- Closes a reusable 5-litre glass media bottle, and vents it in the steriliser when loosened by half a turn.
- Datum: the bottle's rim, flat between diameters 32 and 37 mm.
- Neck: GL45 thread, 45 × 4 mm, right hand, from 6 to 17.5 mm below the rim. A collar reaches 45 mm across at 24 mm below.
- Bore 30 mm, its mouth rounded to 1 mm; scatter 0.3 mm on the diameter.
- A pouring ring round the mouth, from 38 to 41.1 mm across, stands 0.7 mm above the rim.
- Thread play lets a loosened cap sink 0.5 mm.
- By hand: off within 3 turns, 2 N m to open, 3.5 N m to close at most.
- No leak upside down; −30 °C to steam at 121 °C; touches the contents.
- Yearly need: 10,000, at a low price.

One polypropylene moulding does the whole job: it bears steam, and it flexes enough to seal without a liner.

The seal is a thin lip 30.8 mm across, 0.4 mm a side larger than the bore. Glass scatter takes 0.15 mm of that, and cooling to −40 °C, 10 K past the brief, takes 15.4 × 0.00015 × 60 = 0.14 mm. The lip reaches only 1.4 mm below the rim. Half a turn lifts the cap 2 mm, less 0.5 mm of play, so the tip clears the mouth.

A separate land, about 0.8 mm wide, stops on the flat rim. It stands 3 mm below the ceiling, which leaves 2.3 mm over the pouring ring.

The thread engages over 10 mm, or 2.5 turns, and runs out at the ceiling so that the core can unscrew. A 47 mm counterbore guides the cap on. The skirt ends 20 mm below the rim, clear of the collar. Forty ribs give grip, and the 54 mm flange carries the counterbore.

The model, in FreeCAD:

```python
"""Cap. z = 0 is its open end, 20 mm below the bottle's rim when closed; RIM_Z and CAP_Z are heights above the bottle's foot."""

import FreeCAD as App
import Part
from FreeCAD import Vector
from math import radians, sin, tan

THREAD_R = 22.5
PITCH = 4
BORE_R = 15
THREAD_TOP = 6
TURNS = 2.5  # from the seat until the thread is free
RIM_Z = 328.5  # 24 clear above the collar, for any GL45 cap
CAP_R, CAP_H, FLANGE_H = 27, 25, 5.5
SKIRT_R, TOP_EDGE, DRAFT = 25, 0.8, 1
RIBS, RIB_R, RIB_CIRCLE, RIB_H = 40, 1.4, 24.5, 19.3
CAP_DEPTH, ENTRY_R, LEAD_IN = 23, 23.5, 0.6
SEAT_R, SEAT_W, SEAT_H = 17.4, 1.1, 3  # the land that stops and seals on the rim
SEAL_DROP, SEAL_LEAD = 3.9, 0.5  # sealing lip, drafted on both faces: its shoulder below the ceiling, and the taper beyond
SEAL_T, SEAL_TIP, SEAL_BLEND = 0.55, 0.3, 0.5  # its thickness at shoulder and tip, thin so that it flexes, and the shoulder's radius
SQUEEZE = 0.4  # a side over the bore: it takes up the scatter of glass (0.15) and PP (0.08) and the shrink at -40 C (0.14)
ROOT_FILLET = 0.5  # where lip and seat meet the ceiling
CAP_Z = RIM_Z + SEAT_H - CAP_DEPTH
LEAN = tan(radians(DRAFT))
CAP_THREAD_Z = RIM_Z - THREAD_TOP - TURNS * PITCH - CAP_Z  # from here it runs out at the ceiling, so that its core unscrews


def profile(points):
    """Makes a face in the XZ plane through (r, z) or (r, z, corner radius); the last corner is sharp."""
    corners = [Vector(p[0], 0, p[1]) for p in points]
    edges = []
    last = corners[-1]
    for i, p in enumerate(points):
        corner = corners[i]
        if len(p) == 2:
            edges.append(Part.makeLine(last, corner))
            last = corner
            continue
        radius = p[2]
        back = (corners[i - 1] - corner).normalize()
        ahead = (corners[i + 1] - corner).normalize()
        half = back.getAngle(ahead) / 2
        start = corner + back * (radius / tan(half))
        end = corner + ahead * (radius / tan(half))
        middle = corner + (back + ahead).normalize() * (radius / sin(half) - radius)
        edges.append(Part.makeLine(last, start))
        edges.append(Part.Arc(start, middle, end).toShape())
        last = end
    return Part.Face(Part.Wire(edges))


shoulder_z, seal_r = CAP_DEPTH - SEAL_DROP, BORE_R + SQUEEZE
origin, axis = Vector(0, 0, 0), Vector(0, 0, 1)

rib = profile([(0, 0), (RIB_R, 0), (RIB_R - LEAN * RIB_H, RIB_H, 0.9), (0, RIB_H)]).revolve(origin, axis, 360)

# shell, from the ceiling round the flange to the top
shell = [(THREAD_R, CAP_DEPTH, 0.8), (THREAD_R, CAP_THREAD_Z),
         (ENTRY_R - LEAN * CAP_THREAD_Z, CAP_THREAD_Z - 1, 1), (ENTRY_R, LEAD_IN), (ENTRY_R + LEAD_IN, 0), (CAP_R, 0),
         (CAP_R - LEAN * FLANGE_H, FLANGE_H, 0.4), (SKIRT_R, FLANGE_H, 0.4),
         (SKIRT_R - LEAN * (CAP_H - FLANGE_H), CAP_H, TOP_EDGE), (0, CAP_H)]
# seat
seat_tip = SEAT_W / 2 - SEAT_H / tan(radians(87))
seat = [(SEAT_R - SEAT_W / 2, CAP_DEPTH, ROOT_FILLET), (SEAT_R - seat_tip, CAP_DEPTH - SEAT_H),
        (SEAT_R + seat_tip, CAP_DEPTH - SEAT_H), (SEAT_R + SEAT_W / 2, CAP_DEPTH, ROOT_FILLET)]
# sealing lip: it thickens all the way from its tip to its root
lip = [(seal_r - SEAL_T - LEAN * (SEAL_DROP + SEAL_LEAD), CAP_DEPTH, ROOT_FILLET),
       (seal_r - SEAL_T, shoulder_z - SEAL_LEAD),
       (seal_r - SEAL_T + SEAL_TIP, shoulder_z - SEAL_LEAD), (seal_r, shoulder_z, SEAL_BLEND),
       (seal_r + LEAN * SEAL_DROP, CAP_DEPTH, ROOT_FILLET)]
cap = profile([(0, CAP_DEPTH)] + lip + seat + shell).revolve(origin, axis, 360)

rib.translate(Vector(RIB_CIRCLE, 0, FLANGE_H))
ribs = [rib.rotated(origin, axis, i * 360 / RIBS) for i in range(RIBS)]

result = cap.multiFuse(ribs).removeSplitter()
Part.show(result)
```
